- Holds cables and an air hose in the middle of a deep bay, away from its wall. Two pillars carry a clamp on their end; on two others the lines are tied along the length.
- Datum: the wall's inner face. The wall is 14 mm thick, with an M8 thread through it.
- The clamp, 14 mm thick, lies with its near face 146 mm from the wall. An M5 x 20 screw comes through it from the far side.
- Side load at the end: about 10 N, from the lines' weight and twist.
- The wall's outer side must stay free.
- Damp air, some coolant mist.
- It is fitted with a spanner, deep inside the bay.
- 200 a year.

Hexagon bar gives the spanner its grip along the whole length, which helps deep in a bay. I take 14 mm across flats in 303 stainless, which turns well and does not rust in the mist.

The body is 146 mm long, to meet the clamp. At the wall an M8 stud, 12 mm long, stays inside the 14 mm wall. A relief of 6.4 mm next to the shoulder lets the hexagon seat flat. It is the weakest section: 10 N at 146 mm bends it to 57 MPa, if the shoulder's support is ignored.

The far end has an M5 thread, 12 mm deep. The screw reaches 6 mm into it after passing the clamp.

The bar is sawn to length and turned at the stud end, then drilled and tapped at the other. Lines can be tied anywhere along the plain hexagon.

The part in build123d (millimetres):

```python
"""Clamp pillar."""

from math import radians, tan
from build123d import *

HALF_W = 167  # from the wall's outer side to the middle of the clamp's thickness
DRILL_POINT = 118
BAY_WALL = 14
PILLAR_FLATS = 14
PILLAR_THREAD = 8
PILLAR_STUD = 12
PITCH = {3: 0.5, 4: 0.7, 5: 0.8, 6: 1, 8: 1.25, 10: 1.5, 12: 1.75, 16: 2, 24: 3}
UP = (0, 0, 1)
CLAMP_T = 7


def turned(*points, mode=Mode.ADD):
    """A profile of (radius, z), revolved about z; a third number chamfers that corner."""
    with BuildSketch(Plane.XZ) as profile:
        Polygon(*(p[:2] for p in points), align=None)
        for r, z, size in (p for p in points if len(p) > 2 and p[2]):
            chamfer(profile.vertices().sort_by_distance((r, z))[0], size)
    revolve(profile.sketch, Axis.Z, mode=mode)


def along_z(shape, z0, z1, mode=Mode.ADD):
    extrude(Plane.XY.offset(z0) * shape, z1 - z0, dir=UP, mode=mode)


def tap(places, size, depth, pitch=None):
    """A blind thread; the core hole goes two pitches further and ends in the drill's point."""
    pitch = pitch or PITCH[size]
    core, floor = round(size - pitch, 1) / 2, -depth - 2 * pitch
    with BuildPart() as hole:
        turned((0, 0), (size / 2, 0), (size / 2, -depth), (core, -depth - pitch / 2), (core, floor), (0, floor - core / tan(radians(DRILL_POINT / 2))))
    with Locations(*places):
        add(hole.part, mode=Mode.SUBTRACT)


def hexagon(flats, z0, z1, mode=Mode.ADD):
    with BuildSketch() as shape:
        RegularPolygon(flats / 2, 6, major_radius=False)
    along_z(shape.sketch, z0, z1, mode)


length = HALF_W - BAY_WALL - CLAMP_T

stud, root = PILLAR_THREAD / 2, PILLAR_THREAD / 2 - 0.8
with BuildPart() as post:
    hexagon(PILLAR_FLATS, 0, length)
    turned((0, -PILLAR_STUD), (stud, -PILLAR_STUD, 0.8), (stud, -3.5), (root, -2.7), (root, 0), (0, 0))
    tap([Pos(0, 0, length)], 5, 12)

result = post.part
```
